Two status LEDs sit behind each port of a module cage, and their light must appear at the front panel as two separate signals. Sizes in mm: x from the port's centre, y from the cage mouth, z from 2.05 under the board's top.

- LEDs at x ±1.25, y 64, tops at z 3.05.
- Panel holes at x ±0.75, z 15; the panel's inner face is at y 4.5 ±0.3.
- A lane 3.2 wide runs between cooling pins from y 18.7 to 52.7. A metal strap with its top at z 14.5 crosses it. In front of the lane, a metal lip 4.6 wide reaches the same height from y 11.5 to 12.7.
- Front support: hole 1.4 in the roof, y 10.2, rim at z 11.95, 0.5 deep.
- Rear support: blind hole 1.2, y 61.9, rim at z 7, 1.6 deep. Beside it, bores of 1.4 over the LEDs, z 4.4 to 7. Below them, a screen 0.8 thick stands on the board between the two LEDs.
- Fitted from above without glue.
- −40 to 85 °C, UL 94 V-0.
- 400,000 a year.

Both signals travel in one moulding of clear V-0 polycarbonate: two rods of 1.3, joined by a bridge in front and a tie at the rear.

In the lane the rods span 2.8 of the 3.2, so 0.2 is free on each side. They run at z 16. At the panel holes' height, z 15, their undersides would be at 14.35 and hit the strap. A gentle S brings them down in front, and they end at y 4.9, 0.4 behind the panel.

At the back they spread to the LEDs' spacing and turn down on a radius of 3.5. The legs taper from 1.3 to 1.1, which gives them draft, and hang free in their bores. Their feet stand 0.3 over the LEDs.

Two posts carry it all, so nothing grips the rods and spoils the reflection. Their eight-sided pegs are slightly larger over the corners than the holes, and the corners crush as they go in.

Within the moulding, though, the clear bridge encloses both rods whole for 2.2 of their length, only 0.2 apart, and the tie joins their elbows. Some light will cross between the signals there. How much needs a test.

The part in CadQuery (millimetres):

```python
"""Light pipe. Two pegged posts hold it; nothing grips the rods."""

from math import radians, tan
import cadquery as cq

T = 0.25
CORNER = 0.4
PORT_H = 8.9
BOARD = 2.05
FLOOR = BOARD + 2 * T  # top of the cage's floor plate, which lies one sheet thickness over the board
CEILING = FLOOR + PORT_H
ROOF = CEILING + T
POSTS = 47.5
PIPE_D, PIPE_X, PIPE_Z, PIPE_FRONT, PIPE_FRONT_Z = 1.3, 0.75, 16, POSTS - 42.6, 15
DIP_Y, SPLAY_Y, ELBOW_R, LEG_X, LEG_Y = (7.5, 15.5), 54, 3.5, 1.25, POSTS + 16.5
POST_Y, BRIDGE_Z, BRIDGE = 10.2, 15.25, (3.2, 2.2, 1.8)
FOOT_D, FOOT_Z, TIE_Y, TIE_Z, TIE = 1.1, BOARD + 1.3, 61.9, 15.65, (2 * LEG_X, 1.8, 0.9)
COLLAR_D, COLLAR_H, SOCKET_D, REAR_PEG_L = 1.4, T, 1.2, 1.3  # holes for the front and the rear peg
COLLAR_CRUSH, SOCKET_CRUSH = 0.1, 0.04  # a peg is so much larger over its corners than its hole
LEAD_IN, POST_RIM = 0.15, 0.2
RACK_Z = 4.4
RACK_H = 2.6
RACK_TOP = RACK_Z + RACK_H


def s_bend(line, along, up, aside):
    """Two like arcs that step a line along y aside, in the open line."""
    half = (along / 2, up / 2, aside / 2)
    return line.tangentArcPoint(half).tangentArcPoint(half)


def post(height, hole, peg_l, crush):
    """A post that stands on z = 0, with an eight-sided peg under it whose corners are crushed in the hole."""
    peg = cq.Workplane("XY").polygon(8, hole + crush).extrude(-peg_l).faces("<Z").edges().chamfer(LEAD_IN)
    foot_r = hole / 2 + POST_RIM
    return peg.union(cq.Workplane(obj=cq.Solid.makeCone(foot_r, foot_r + height * tan(radians(0.5)), height)))


elbow_y, elbow_z = LEG_Y - ELBOW_R, PIPE_Z - ELBOW_R
path = (
    cq.Workplane("YZ", origin=(PIPE_X, 0, 0))
    .moveTo(PIPE_FRONT, PIPE_FRONT_Z)
    .lineTo(DIP_Y[0], PIPE_FRONT_Z)
)
path = s_bend(path, DIP_Y[1] - DIP_Y[0], PIPE_Z - PIPE_FRONT_Z, 0).lineTo(SPLAY_Y, PIPE_Z)
path = s_bend(path, elbow_y - SPLAY_Y, 0, LEG_X - PIPE_X).tangentArcPoint((ELBOW_R, -ELBOW_R))

# leg
leg = cq.Solid.makeCone(FOOT_D / 2, PIPE_D / 2, elbow_z - FOOT_Z, cq.Vector(LEG_X, LEG_Y, FOOT_Z))
pipe = (
    cq.Workplane("ZX", origin=(PIPE_X, PIPE_FRONT, PIPE_FRONT_Z))
    .circle(PIPE_D / 2)
    .sweep(path, transition="transformed")
    .union(cq.Workplane(obj=leg))
    .mirror("YZ", union=True)
)

# bridge and front post
bridge = cq.Workplane("XY").box(*BRIDGE).edges("|Z").fillet(CORNER / 2).translate((0, POST_Y, BRIDGE_Z))
front_post = post(BRIDGE_Z - BRIDGE[2] / 2 - ROOF - COLLAR_H, COLLAR_D, T + COLLAR_H, COLLAR_CRUSH)
pipe = pipe.union(bridge).union(front_post.translate((0, POST_Y, ROOF + COLLAR_H)))

# tie and rear post
tie = cq.Workplane("XY").box(*TIE).translate((0, TIE_Y, TIE_Z))
rear_post = post(TIE_Z - TIE[2] / 2 - RACK_TOP, SOCKET_D, REAR_PEG_L, SOCKET_CRUSH)
pipe = pipe.union(tie).union(rear_post.translate((0, TIE_Y, RACK_TOP)))

result = pipe
```
